- Leads heat from the power switches on a battery's circuit board up to the metal lid.
- Between board and lid: 52.4 mm. An insulating pad of 0.5, 3 W/mK, lies on the board.
- Heat: about 20 W at 250 A, spread over an area 100 × 36.
- Datum: the middle of that area, x along its length. Board holes for M3 at x = −39 and 42; lid holes for M3 at x = −14 and 34, all on the centre line.
- A boss under the lid, 9 across and 12 long, hangs at x = −34.
- The pack flies, so grams count. It also gets knocked about when it is changed.
- 30,000 a year.

A solid block would conduct best but weigh about 500 g. The heat is modest, so a hollow section does: 36 × 51.9 mm outside, sawn to 100 mm from 6063-T6, which extrudes well and conducts at about 200 W/mK. It weighs about 155 g.

- The height fills the gap of 52.4 mm less the 0.5 mm pad.
- The side walls are 2.5 mm. Together they offer 500 mm², so 20 W over 42 mm costs 0.042 / (200 × 0.0005) × 20 = 8.4 K.
- Top and bottom are 5 mm thick. They spread the heat to the walls and give M3 threads enough depth.
- Two threads below and two above match the board and the lid, so the bridge also holds the board to the lid.
- A 10 mm hole in the top wall lets the lid's boss hang into the hollow.

The constant section needs no tool but the extrusion die; only holes are drilled.

CAD program (FreeCAD, mm):

```python
"""Heat bridge. The origin lies at the middle of its height, 25.95 above its underside; z points to the lid."""

import FreeCAD as App
import Part
from FreeCAD import Vector

BOARD_T = 1.6
BATTERY_TOP = 646
GRIP_X = 100
LID_WALL = 2
BMS_Z = 590
BRIDGE_X, BRIDGE_L, BRIDGE_W, BRIDGE_PAD_T, BRIDGE_SCREWS = -66, 100, 36, 0.5, [(-39, 0), (42, 0)]  # leads the switches' heat to the lid


def slab(width, height, radius):
    """A bar along x, as long as the bridge, with its long edges rounded."""
    box = Part.makeBox(BRIDGE_L, width, height, Vector(-BRIDGE_L / 2, -width / 2, -height / 2))
    return box.makeFillet(radius, [e for e in box.Edges if e.BoundBox.XLength > BRIDGE_L / 2])


def bore(d, depth, points, z, down=False):
    """Round holes from a face at z into the metal; down: the face looks down."""
    z0 = z - 1 if down else z - depth
    return [Part.makeCylinder(d / 2, depth + 1, Vector(x, y, z0)) for x, y in points]


BRIDGE_Z = BMS_Z + BOARD_T + BRIDGE_PAD_T
BRIDGE_H = BATTERY_TOP - LID_WALL - BRIDGE_Z
BRIDGE_BORE = (BRIDGE_W - 5, BRIDGE_H - 10, 3)
BRIDGE_TOP_SCREWS = [(-14, 0), (34, 0)]

part = slab(BRIDGE_W, BRIDGE_H, 1).cut(slab(*BRIDGE_BORE))

holes = bore(3, 7, BRIDGE_TOP_SCREWS, BRIDGE_H / 2)
holes += bore(3, 7, BRIDGE_SCREWS, -BRIDGE_H / 2, down=True)
holes += bore(10, 6, [(-GRIP_X - BRIDGE_X, 0)], BRIDGE_H / 2)

result = part.cut(holes)
Part.show(result)
```
